A tracker's head bolts to this turning ring, which a worm drives and thirty 20 mm balls carry on a 222 mm circle. Heights are from the ball row. The head's flange sits 21 mm up, with sixteen M16 bolts on a 270 mm circle; the housing leaves 27 mm below and 328 mm across. The worm's axis lies in the row's plane, 179 mm from the ring's axis. Its single right-hand thread is 59 mm across at the waist with a 44 mm root, fits module 5 at 20°, and must turn 62 times for one turn of the ring. Inside stands a fixed ring 220 mm across, with flat faces 15 mm above and below the row for rubber lips to rub on. A gust puts 249 kN on the teeth; another puts 29 kN on one ball. The balls need regreasing; 1,500 a year.

Sixty-two teeth of module 5 give the ratio and leave 5.2 mm between the tooth roots and the M16 threads. The ring is 42CrMo4, which induction hardening suits: hard teeth and raceway, with tough threads between them.

A rolled ring is turned, drilled and hobbed. The gaps run straight through at a slant of 4.5°, and turning hollows the tips from 322 to 310 mm, so that they clear the worm's root by 2 mm. The raised output face is 296 mm across, just inside the roots, and the hob runs out without marking it.

The raceway is two 10.4 mm arcs for contact at 45°, ground after hardening. Grooves 2.5 mm wide above and below it grip the lip seals. The M16 threads are 30 mm deep. Between two of them a 19 mm well sinks a grease nipple below the head's flange, with a slanted drilling to the balls.

CAD program (FreeCAD, mm):

```python
"""Gear ring."""

import math
import FreeCAD as App
import Part
from FreeCAD import Vector

BOLTS, BOLT_D, BOLT_DRILL, BOLT_DEEP = 16, 16, 14, 30  # thread depth
OUTPUT_PCD = 270
RACE_R = 111
BALL_D = 20
ARC_R, RACE_PLAY, RACE_GAP = 10.4, 0.02, 2
CHANNEL_W, CHANNEL_DEEP = 3, 0.8  # grease channel between the two arcs
GEAR_D, GEAR_H, TIP_W, FACE_D, FACE_W = 322, 42, 31, 315, 38  # the teeth are chamfered from their tips to their faces
THROAT_D = 310  # the tips clear the worm's root fillets
OUTPUT_D, OUTPUT_CHAMFER = 296, 1  # the raised face ends inside the roots, where the hob runs out
MODULE, TEETH, PRESSURE, HELIX, SHIFT, BACKLASH = 5, 62, 20, 4.5, -0.2, 0.25
PITCH_R, TOOTH_STEP = MODULE * TEETH / 2 / math.cos(math.radians(HELIX)), 360 / TEETH
WELL_ANGLE, WELL_D, WELL_DEEP, WELL_SEAT = 101.25, 19, 10.5, 12.3  # the sunk grease nipple
WELL_DRILL_DEEP, WELL_SLANT, WELL_WAY_L = 28, 15, 14  # its way to the balls
GROOVE_Z, GROOVE_W, GROOVE_DEEP = 16.5, 2.5, 4  # for the lip seals
BREAK = 0.5
NIPPLE_D = 10
NIPPLE_DRILL, NIPPLE_THREAD, GREASE_WAY_D = 9, 7.5, 4
LEAD = 2 * math.pi * PITCH_R / TEETH
ORIGIN, Z_AXIS = Vector(0, 0, 0), Vector(0, 0, 1)


def tan(angle):
    return math.tan(math.radians(angle))


def polar(r, angle):
    return r * math.cos(math.radians(angle)), r * math.sin(math.radians(angle))


ARC_OFFSET = (ARC_R - BALL_D / 2 - RACE_PLAY) / math.sqrt(2)  # of each arc's centre, for contact at 45 degrees


def raceway():
    """Section of the groove in the gear ring."""
    x, z = RACE_R - ARC_OFFSET, CHANNEL_W / 2
    arc_end = x + math.sqrt(ARC_R**2 - (z + ARC_OFFSET)**2)
    bottom = RACE_R + BALL_D / 2 + CHANNEL_DEEP
    across, up = polar(ARC_R, 45)
    crest, middle = ARC_R - ARC_OFFSET, up - ARC_OFFSET
    upper = Part.Arc(Vector(x, 0, crest), Vector(x + across, 0, middle), Vector(arc_end, 0, z)).toShape()
    channel = Part.makePolygon([Vector(arc_end, 0, z), Vector(bottom, 0, z), Vector(bottom, 0, -z), Vector(arc_end, 0, -z)])
    lower = Part.Arc(Vector(arc_end, 0, -z), Vector(x + across, 0, -middle), Vector(x, 0, -crest)).toShape()
    back = Part.makeLine(Vector(x, 0, -crest), Vector(x, 0, crest))
    return Part.Face(Part.Wire([upper, *channel.Edges, lower, back]))


def tooth_angle(r):
    """Half of what an involute tooth spans at that radius, before the backlash comes off."""
    pressure = math.atan(tan(PRESSURE) / math.cos(math.radians(HELIX)))
    at = math.acos(PITCH_R * math.cos(pressure) / r)
    return math.degrees((LEAD / 4 + SHIFT * MODULE * math.tan(pressure)) / PITCH_R + math.tan(pressure) - pressure - math.tan(at) + at)


def tooth_gap():
    """One gap on the x axis. It is hobbed through the face at the worm's lead angle, and only the tips curve round the worm"""
    root, out = PITCH_R + (SHIFT - 1.25) * MODULE, GEAR_D / 2 + 1
    half = TOOTH_STEP / 2 + math.degrees(BACKLASH / 2 / PITCH_R)
    radii = [root + (out - root) * k / 4 for k in range(5)]
    points = [Vector(*polar(r, half - tooth_angle(r)), 0) for r in radii]
    flank = Part.BSplineCurve()
    flank.interpolate(points)

    # the root fillet touches the flank where its centre is one radius above the root
    radius = 0.38 * MODULE
    low, high = flank.FirstParameter, flank.LastParameter
    for _ in range(50):
        u = (low + high) / 2
        touch, along = flank.value(u), flank.tangent(u)[0]
        centre = touch + Vector(along.y, -along.x, 0) * radius
        if centre.x < points[0].x + radius:
            low = u
        else:
            high = u
    foot, tip = Vector(points[0].x, centre.y, 0), points[-1]
    middle = (touch - centre) + (foot - centre)
    middle = centre + middle * (radius / middle.Length)

    left = [Part.Arc(foot, middle, touch).toShape(), flank.toShape(u, flank.LastParameter)]
    right = [e.mirror(ORIGIN, Vector(0, 1, 0)) for e in reversed(left)]
    outer = Part.makeLine(tip, Vector(tip.x, -tip.y, 0))
    inner = Part.makeLine(Vector(foot.x, -foot.y, 0), foot)
    gap = Part.Wire([*left, outer, *right, inner])
    ends = [gap.rotated(ORIGIN, Z_AXIS, math.degrees(z * tan(HELIX) / PITCH_R)).translated(Vector(0, 0, z))
            for z in (-GEAR_H / 2, GEAR_H / 2)]
    return Part.makeLoft(ends, True, True)


def well_way():
    """The drilling from the gear ring's raceway to the sunk nipple."""
    out, down = polar(1, WELL_SLANT)
    start = Vector(*polar(RACE_R + BALL_D / 2 - 1, WELL_ANGLE), 0)
    return Part.makeCylinder(GREASE_WAY_D / 2, WELL_WAY_L, start, Vector(*polar(out, WELL_ANGLE), -down))


def drill(d, deep, x, y):
    """A hole of that depth from the top face."""
    return Part.makeCylinder(d / 2, deep, Vector(x, y, top - deep))


bore, top = RACE_R + RACE_GAP / 2, GEAR_H / 2
section = [(GEAR_D / 2, TIP_W / 2), (FACE_D / 2, FACE_W / 2), (OUTPUT_D / 2, FACE_W / 2), (OUTPUT_D / 2, top - OUTPUT_CHAMFER),
           (OUTPUT_D / 2 - OUTPUT_CHAMFER, top), (bore + BREAK, top), (bore, top - BREAK),
           (bore, GROOVE_Z + GROOVE_W), (bore + GROOVE_DEEP, GROOVE_Z + GROOVE_W), (bore + GROOVE_DEEP, GROOVE_Z), (bore, GROOVE_Z)]
section += [(x, -z) for x, z in reversed(section)]
outline = Part.makePolygon([Vector(x, 0, z) for x, z in section])
throat = Part.Arc(Vector(GEAR_D / 2, 0, -TIP_W / 2), Vector(THROAT_D / 2, 0, 0), Vector(GEAR_D / 2, 0, TIP_W / 2)).toShape()
ring = Part.Face(Part.Wire([*outline.Edges, throat])).revolve(ORIGIN, Z_AXIS, 360)
ring.rotate(ORIGIN, Z_AXIS, 270)  # the seam lies in a tooth gap
ring = ring.cut(raceway().revolve(ORIGIN, Z_AXIS, 360))

gap = tooth_gap()
ring = ring.cut([gap.rotated(ORIGIN, Z_AXIS, 270 + k * TOOTH_STEP) for k in range(TEETH)])

holes = []
for k in range(BOLTS):
    x, y = polar(OUTPUT_PCD / 2, k * 360 / BOLTS)
    holes.append(drill(BOLT_DRILL, GEAR_H, x, y).fuse(drill(BOLT_D, BOLT_DEEP, x, y)))
ring = ring.cut(holes)

x, y = polar(OUTPUT_PCD / 2, WELL_ANGLE)
cone_h = WELL_D / 2 / tan(59)
for tool in (
    drill(NIPPLE_DRILL, WELL_DRILL_DEEP, x, y),
    drill(NIPPLE_D, WELL_SEAT + NIPPLE_THREAD, x, y),
    drill(WELL_D, WELL_DEEP, x, y),
    Part.makeCone(0, WELL_D / 2, cone_h, Vector(x, y, top - WELL_DEEP - cone_h)),
    well_way(),
):
    ring = ring.cut(tool)

result = ring
Part.show(result)
```
